The rear housing of a servo motor holds the floating bearing, the resolver and the wiring; measure back from its joint face, where it enters a 66 H7 bore 5.2 deep, sealed by a 64 x 1 O-ring, and meets a 3 mm dowel at x 22.5, y -30.5. Its neighbours are a 28 x 8 bearing from 5 to 13, plus 2 mm for shim and spring; a resolver with a 36.8 x 4 flange starting at 18.15 and a 20 mm rotor, held by three clamps with M3 screws on a 43 mm circle; a guard over it on two M3 screws at x ±22.5; an M4 earth screw at x 0, y -24, whose lug lies toward -x; two snap bushes for the stator's leads, made for 9 x 15 holes in an 8 mm wall; winding ends 42.6 mm inside and 56.6 outside, reaching 7; four M4 screws on a 76 mm circle with their washers seated at 14.2; two cable receptacles on top, 34.5 back and 14.5 either side, each with a 13 mm lead hole and four M2.5 screws 19.8 apart; and a cover on four M3 screws at x ±28.5, y ±18, beyond plugs that reach 49.7. The bearing brings 32 N across and 55 N along, dust and splashes must stay out, and 1,500 are made yearly.

One wall, from 14 to 22 behind the joint, carries both the bearing and the resolver. In front of it a 36 mm hub reaches into the winding ends with 3.3 mm to spare. Behind it lies a wiring room 61 mm square and 28 deep, which holds the plugs within the housing's 50 mm length.

Gravity die casting in A356 forms both rooms, with 1.5 degrees of draft in the wiring room and side walls of 4 to 5 mm. Seats and faces are machined.

The spring bears on a web at 15. Its 22 mm bore clears the resolver's rotor by 1 mm all round, even if heat moves the rotor into it. The resolver's pilot is 3.85 deep, so the 4 mm flange stands 0.15 proud and clamps press on it first. Columns in the corners take the tie screws. A rib under the receptacles keeps their inner screw holes blind, so no thread leaks into the room. Two oval windows pass the leads.

CAD program (CadQuery, mm):

```python
"""Rear housing. Its joint face lies at z = 0, with -z back toward the cover and +y up toward the receptacles."""

from math import cos, radians, sin, sqrt, tan
import cadquery as cq

SIDE = 70
BEVEL = 4
LENGTH = 210
BEAD_H, BEAD_W = 0.3, 1.5  # the rim of each casting at its joint
FRONT_L = 64
TUBE_L = 92
COVER_T = 3
GASKET_FITTED = 1
REAR_L = LENGTH - FRONT_L - TUBE_L - COVER_T - GASKET_FITTED
LEAD_IN, EDGE = 0.5, 0.3
CORNERS = (45, 135, 225, 315)
BOSS_FRONT = 51
CAST_R = 2
REGISTER_D = 66
REGISTER_PLAY = 0.06
REGISTER_L = 5
ROOM_D = 60
SEAL_GROOVE_D, SEAL_GROOVE_W, SEAL_GROOVE_AT = 64.4, 1.3, 0.4
TIE_CIRCLE = 76
TIE_L = 120
TIE_HOLE_D = 4.5
TIE_HEAD_ROOM = 9.3
TIE_WASHER_T = 0.8
TIE_SEAT = BOSS_FRONT + TIE_L - TIE_WASHER_T - FRONT_L - TUBE_L  # behind the rear housing's joint face
DOWEL_AT = (22.5, -30.5)
DOWEL_ROOM_D = 3.3
DOWEL_ROOM_L = 5
REAR_BEARING = (12, 28, 8, 17.1)  # 6001-2RS C3, floating
SHIM_T = 0.3
SPRING_FITTED = 1.7
REAR_DRAFT = 0.5
REAR_HUB_D, REAR_HUB_AT, REAR_BEARING_AT = 36, 4, 5
WALL_FRONT, WALL_REAR = 14, 22
WEB_BORE = 22  # 1 clear of the resolver's rotor all round, wherever heat and tolerances put that along the axis
WALL_PAD_D, WALL_PAD_H = 52, 0.5
SPRING_SEAT = REAR_BEARING_AT + REAR_BEARING[2] + SHIM_T + SPRING_FITTED
BOX_HALF, BOX_DRAFT, COLUMN_R, COVER_BOSS_R, FLOOR_R = 30.5, 1.5, 6.5, 6, 1  # the wiring room
RIB_HALF, RIB_AT = 7.5, 27.5  # under the receptacles' inner screws, whose holes stay blind
WINDOW_W, WINDOW_L, WINDOW_AT, WINDOW_ANGLES = 9, 15, 24, (124, 56)  # the power and thermistor leads pass with their plugs on
EARTH_AT, EARTH_D, EARTH_SPOT_D, EARTH_SPOT_DEPTH = (0, -24), 4, 9, 1
COVER_HOLES = [(x * 28.5, y * 18) for x in (-1, 1) for y in (-1, 1)]
COVER_SCREW_D = 3
COVER_DRILL_L = 9.5
RESOLVER_D = 36.8
RESOLVER_FLANGE = 4
RESOLVER_PROUD = 0.15  # the flange stands above the wall, by 0.06 at the worst, so that the clamps always press on it first
RESOLVER_AT = WALL_REAR + RESOLVER_PROUD - RESOLVER_FLANGE
CLAMP_AT, CLAMP_ANGLES, CLAMP_SCREW_D = 21.5, (90, 210, 330), 3
POST_HOLES = [(-22.5, 0), (22.5, 0)]
PAD_H, PAD_FROM = 34.4, 20  # the receptacles' milled pad: above the axis, and behind the joint face
SOCKET_AT, SOCKET_OFFSET, SOCKET_HOLE_D = 34.5, 14.5, 13
SOCKET_PITCH = 19.8
SOCKET_SCREW_D = 2.5
SOCKET_SCREWS = [(x * SOCKET_PITCH / 2, y * SOCKET_PITCH / 2) for x in (-1, 1) for y in (-1, 1)]
SOCKET_HOLE_L = 15  # it opens into the wiring room, inside the receptacle's O-ring
PAD_DRILL_L = 5.2
PAD_THROUGH_L = 7  # the receptacles' outer screw holes open into the tie screws' counterbores, which lie outside the seals
LUG_REACH = 6.5


def polar(r, angle):
    return r * cos(radians(angle)), r * sin(radians(angle))


TIE_HOLES = [polar(TIE_CIRCLE / 2, a) for a in CORNERS]
CLAMP_HOLES = [polar(CLAMP_AT, a) for a in CLAMP_ANGLES]
EARTH_SPOTS = [EARTH_AT, (EARTH_AT[0] - LUG_REACH, EARTH_AT[1])]  # under the lug's ring, and under its barrel
SOCKETS = [(-SOCKET_OFFSET, -SOCKET_AT), (SOCKET_OFFSET, -SOCKET_AT)]  # x and z on the pad: power, signal
INNER_HOLES = [(x + u, z + v) for x, z in SOCKETS for u, v in SOCKET_SCREWS if x * u < 0]
OUTER_HOLES = [(x + u, z + v) for x, z in SOCKETS for u, v in SOCKET_SCREWS if x * u > 0]


def turned(points):
    """A closed outline of (r, z), revolved about z."""
    return cq.Workplane("XZ").polyline(points).close().revolve(360, (0, 0), (0, 1))


def square(z, grow=0.0):
    """The body's bevelled square at z, larger by grow on each side."""
    outline = (
        cq.Sketch()
        .rect(SIDE + 2 * grow, SIDE + 2 * grow)
        .vertices()
        .chamfer(BEVEL + grow * (2 - sqrt(2)))
        .reset()
    )
    return outline.moved(cq.Location((0, 0, z)))


def register_outline(face, way):
    """(r, z) along a register, from the joint face at z = face out to its end; way is the direction it points in."""
    r, root, groove_end = (REGISTER_D - REGISTER_PLAY) / 2, SEAL_GROOVE_D / 2, SEAL_GROOVE_AT + SEAL_GROOVE_W
    steps = [(r, 0), (r, SEAL_GROOVE_AT), (root, SEAL_GROOVE_AT), (root, groove_end), (r, groove_end), (r, REGISTER_L - EDGE), (r - EDGE, REGISTER_L)]
    return [(x, face + way * h) for x, h in steps]


def wiring_room(z, inset=0.0):
    """The outline of the room under the cover, between the rib and the columns of the tie and cover screws"""
    half, rib, flat = BOX_HALF - inset, RIB_AT - inset, RIB_HALF + inset * (sqrt(2) - 1)
    room = (
        cq.Sketch()
        .rect(2 * half, 2 * half)
        .polygon([(-flat, rib), (flat, rib), (flat + BEVEL, rib + BEVEL), (-flat - BEVEL, rib + BEVEL), (-flat, rib)], mode="s")
        .push(TIE_HOLES)
        .circle(COLUMN_R + inset, mode="s")
        .reset()
        .push(COVER_HOLES)
        .circle(COVER_BOSS_R + inset, mode="s")
        .reset()
        .clean()
        .vertices()
        .fillet(CAST_R - inset)
        .reset()
    )
    return room.moved(cq.Location((0, 0, z)))


def rear_body():
    """The rear housing's cast outside, with its wiring room."""
    floor = WALL_REAR - WALL_PAD_H
    slope, end = tan(radians(BOX_DRAFT)), -REAR_L
    room = (
        cq.Workplane()
        .placeSketch(wiring_room(end), wiring_room(-floor, (REAR_L - floor) * slope))
        .loft(ruled=True)
        .faces(">Z")
        .edges()
        .fillet(FLOOR_R)
    )
    bead = cq.Workplane().placeSketch(square(0, BEAD_H)).extrude(-BEAD_W)
    pad = cq.Workplane(origin=(0, 0, -floor)).circle(WALL_PAD_D / 2).extrude(-WALL_PAD_H)
    return (
        cq.Workplane()
        .placeSketch(square(-BEAD_W), square(end, (end + BEAD_W) * tan(radians(REAR_DRAFT))))
        .loft(ruled=True)
        .union(bead)
        .cut(room)
        .union(pad)
    )


def rear_room():
    """(r, z) of the cored room in front of the bearing wall, from the hub round to the register."""
    return [(REAR_HUB_D / 2 - 0.4, -REAR_HUB_AT), (REAR_HUB_D / 2, -WALL_FRONT), (ROOM_D / 2 - 0.5, -WALL_FRONT), (ROOM_D / 2, REGISTER_L)]


seat, pilot = REAR_BEARING[1] / 2, RESOLVER_D / 2
housing = (
    rear_body()
    .union(turned([(0, 0), *register_outline(0, 1), (0, REGISTER_L)]))
    .cut(turned([(0, -REAR_HUB_AT), *rear_room(), (0, REGISTER_L)]).edges("<Z").fillet(CAST_R))
)

# The bearing's seat, the web that the spring bears on, the resolver's pilot
housing = housing.cut(turned([
    (0, -REAR_HUB_AT), (seat + LEAD_IN, -REAR_HUB_AT), (seat, -REAR_HUB_AT - LEAD_IN), (seat, -SPRING_SEAT), (WEB_BORE / 2, -SPRING_SEAT),
    (WEB_BORE / 2, -RESOLVER_AT), (pilot, -RESOLVER_AT), (pilot, -WALL_REAR + EDGE), (pilot + EDGE, -WALL_REAR), (0, -WALL_REAR)]))

# Through the bearing wall: lead windows, and the screws of clamps, guard and earth
openings = (
    cq.Workplane(origin=(0, 0, -WALL_REAR))
    .pushPoints([*CLAMP_HOLES, *POST_HOLES])
    .circle(CLAMP_SCREW_D / 2)
    .moveTo(*EARTH_AT)
    .circle(EARTH_D / 2)
)
for a in WINDOW_ANGLES:
    openings = openings.moveTo(*polar(WINDOW_AT, a)).slot2D(WINDOW_L, WINDOW_W, a + 90)
housing = housing.cut(openings.extrude(WALL_REAR - WALL_FRONT + CAST_R))
for x, y in EARTH_SPOTS:
    housing = housing.cut(cq.Workplane(origin=(x, y, -WALL_REAR)).circle(EARTH_SPOT_D / 2).extrude(EARTH_SPOT_DEPTH))

# Dowel, tie screws and cover screws
housing = (
    housing.cut(cq.Workplane().moveTo(*DOWEL_AT).circle(DOWEL_ROOM_D / 2).extrude(-DOWEL_ROOM_L))
    .faces("<Z")
    .workplane(origin=(0, 0, -REAR_L))
    .pushPoints(TIE_HOLES)
    .cboreHole(TIE_HOLE_D, TIE_HEAD_ROOM, REAR_L - TIE_SEAT)
    .pushPoints(COVER_HOLES)
    .hole(COVER_SCREW_D, COVER_DRILL_L)
)

# The receptacles' pad, with their lead holes and screw holes
housing = housing.cut(
    cq.Workplane(origin=(0, PAD_H, -PAD_FROM - REAR_L)).box(SIDE, BEVEL, REAR_L, centered=(True, False, False))
)
for places, d, depth in ((SOCKETS, SOCKET_HOLE_D, SOCKET_HOLE_L), (INNER_HOLES, SOCKET_SCREW_D, PAD_DRILL_L), (OUTER_HOLES, SOCKET_SCREW_D, PAD_THROUGH_L)):
    housing = housing.cut(cq.Workplane("XZ", origin=(0, PAD_H, 0)).pushPoints(places).circle(d / 2).extrude(depth))

result = housing
```
